- A compressor capsule stands on rubber buffers. A stay with a rubber grommet holds its head, and this part links the capsule's dome to that grommet.
- Datum: the crown of the dome, on the capsule's upright axis. The dome is mild steel with an outside radius of 165.
- The link's axis is upright, 45 from the capsule's axis. Its level seat lies 37.3 above the crown.
- On the seat stands a sleeve, 16 outside and 22 long, which may sit up to 1.5 off centre. An M8 bolt through it reaches 13 below the seat.
- The grommet, 36 across, begins 1 above the seat.
- Load: 300 N sideways in any direction in a 1 g bump, acting 11 above the seat; also steady shaking.
- The dome holds helium and must not be pierced. About 85 °C.
- 1,200 a year.

The part is a short post from a sloping dome to a level seat. I saw it from round mild steel bar, face and tap the top, weld the foot to the dome and paint it with the capsule.

At 45 from the axis the dome slopes by asin(45/165) = 15.8°. The foot is sawn to that angle, so the post stands upright and the weld has no wedge-shaped gap to fill. Its length on the axis is 43.5.

The diameter is 20. A 16 mm sleeve that sits 1.5 off centre reaches out to 9.5, so it still stands wholly on the seat. Bending is greatest at the low side of the foot, 57 below the load: 300 × 57 / (π × 20³ / 32) = 22 MPa, low enough for a weld that is shaken.

The M8 thread is 16 deep, 3 more than the bolt needs, and its hole ends well above the dome.

The model, in CadQuery:

```python
"""Stay boss. Welded on the top cap, whose slope falls toward +x. Its top is on z = 0."""

import math
import cadquery as cq

COARSE_PITCH = {3: 0.5, 4: 0.7, 5: 0.8, 6: 1, 8: 1.25}
TAP_DRILL = {3: 2.5, 4: 3.3, 5: 4.2, 6: 5, 8: 6.8}
BASE_T, BASE_UNDER = 3, 79
DECK = BASE_UNDER + BASE_T
FRAME_T = 2
MOUNT = dict(d=40, high=30, plate=2, stud=20, nut=8, pitch=164)
CAPSULE_Z = DECK + MOUNT["high"]
SHELL = dict(d=190, raw=178, bore=180, mouth=182, low=47, top=430, lap=10)
CAP = dict(d=183, t=5, crown=165, knuckle=31.5, straight=15, spigot=SHELL["mouth"] - 0.2, turned=SHELL["lap"] + 2)
STAY = dict(circle=90, angle=60, z=640, left=-190, right=200, root=20, strip=20, flange=20, eye=54)  # z: its underside, over the floor
STAY_GROMMET = dict(d=36, high=20, groove=26, bore=16, float=1)
STAY_BOSS = dict(d=20, tapped=16)
STAY_SLEEVE = dict(bore=11, long=STAY_GROMMET["high"] + 2 * STAY_GROMMET["float"])


def dish_depth(head):
    """From a dished head's rim to its crown, outside."""
    return head["straight"] + head["crown"] - math.sqrt(
        (head["crown"] - head["knuckle"]) ** 2 - (head["d"] / 2 - head["knuckle"]) ** 2
    )


def dish_sag(head, ring):
    """How far the crown sinks into a ring of that diameter."""
    return head["crown"] - math.sqrt(head["crown"] ** 2 - ring**2 / 4)


def tapped(body, d, depth):
    """Blind threads, drilled two pitches deeper."""
    return body.faces(">Z").workplane(origin=(0, 0, 0)).cboreHole(TAP_DRILL[d], d, depth, depth + 2 * COARSE_PITCH[d])


STAY_SEAT_H = STAY["z"] + (FRAME_T - STAY_SLEEVE["long"]) / 2 - CAPSULE_Z
STAY_SLOPE = math.degrees(math.asin(STAY["circle"] / 2 / CAP["crown"]))
STAY_BOSS_L = STAY_SEAT_H - (SHELL["top"] - SHELL["lap"] + dish_depth(CAP) - dish_sag(CAP, STAY["circle"]))

below_cap = (
    cq.Workplane("XY", origin=(0, 0, -STAY_BOSS_L))
    .transformed(rotate=(0, STAY_SLOPE, 0))
    .rect(3 * STAY_BOSS["d"], 3 * STAY_BOSS["d"])
    .extrude(-2 * STAY_BOSS["d"])
)
boss = cq.Workplane("XY").circle(STAY_BOSS["d"] / 2).extrude(-STAY_BOSS_L - STAY_BOSS["d"]).cut(below_cap)

result = tapped(boss, 8, STAY_BOSS["tapped"])
```
